The tool flange of a robot's wrist turns on a shaft with an angular-contact bearing near each end. We need the piece that holds the inner rings apart and lets the fitter set the preload.

On the 15 mm shaft, measured from the face of a mitre gear that is fixed toward the flange, the small rear bearing's inner ring must stand at 39 mm. That ring is about 20 mm across. The outer rings rest on shoulders of the housing that face away from each other, so drawing the inner rings together tightens the bearings. An M6 screw in the shaft's end clamps the stack with up to about 8 kN.

The piece enters from the rear through a 27 mm hole. A second mitre gear crosses in the middle, its face 14 mm from the shaft's axis and the tips of its teeth 13 mm. It all runs in oil at up to 83 rpm. We build 200 wrists a year.

Housings and bearings vary by more than a preload allows, so no fixed length would suit every wrist. The spacer is a plain sleeve, turned to 40 mm, that the fitter faces to length, nominally 39 mm. Taking a little off draws the inner rings together and raises the preload. A sleeve that started at 39 mm would have nothing to spare, and in a wrist that needs a longer one the screw would draw the inner rings too close and overload the bearings. Starting at 40 mm gives the fitter 1 mm to face off at the nominal length; the faced end is then chamfered again.

The bore is 15.1 mm, so it slides on the shaft without steering it. The outside is 19.05 mm: almost the full width of the rear bearing's inner ring, yet clear of its outer ring. It passes easily through the 27 mm hole and stays 3.5 mm off the crossing gear's teeth.

The wall of about 2 mm leaves 74 mm² at the chamfered ends. At 8 kN that means 108 MPa, so plain C45 is strong enough without hardening, and it stays easy to face at the bench. It is turned and bored from bar, with 0.3 mm chamfers at its edges.

The part in FreeCAD (millimetres):

```python
"""Flange spacer."""

import FreeCAD as App
import Part
from FreeCAD import Vector

SPACER_L = 39 + 1  # the nominal length in the wrist, and what the fitter has to face off
SPACER_BLANK = Part.makeCylinder(19.05 / 2, SPACER_L).cut(Part.makeCylinder(15.1 / 2, SPACER_L))

# square outer corners are chamfered
rims = [e for e in SPACER_BLANK.Edges if isinstance(e.Curve, Part.Circle)]
result = SPACER_BLANK.makeChamfer(0.3, rims)
Part.show(result)
```
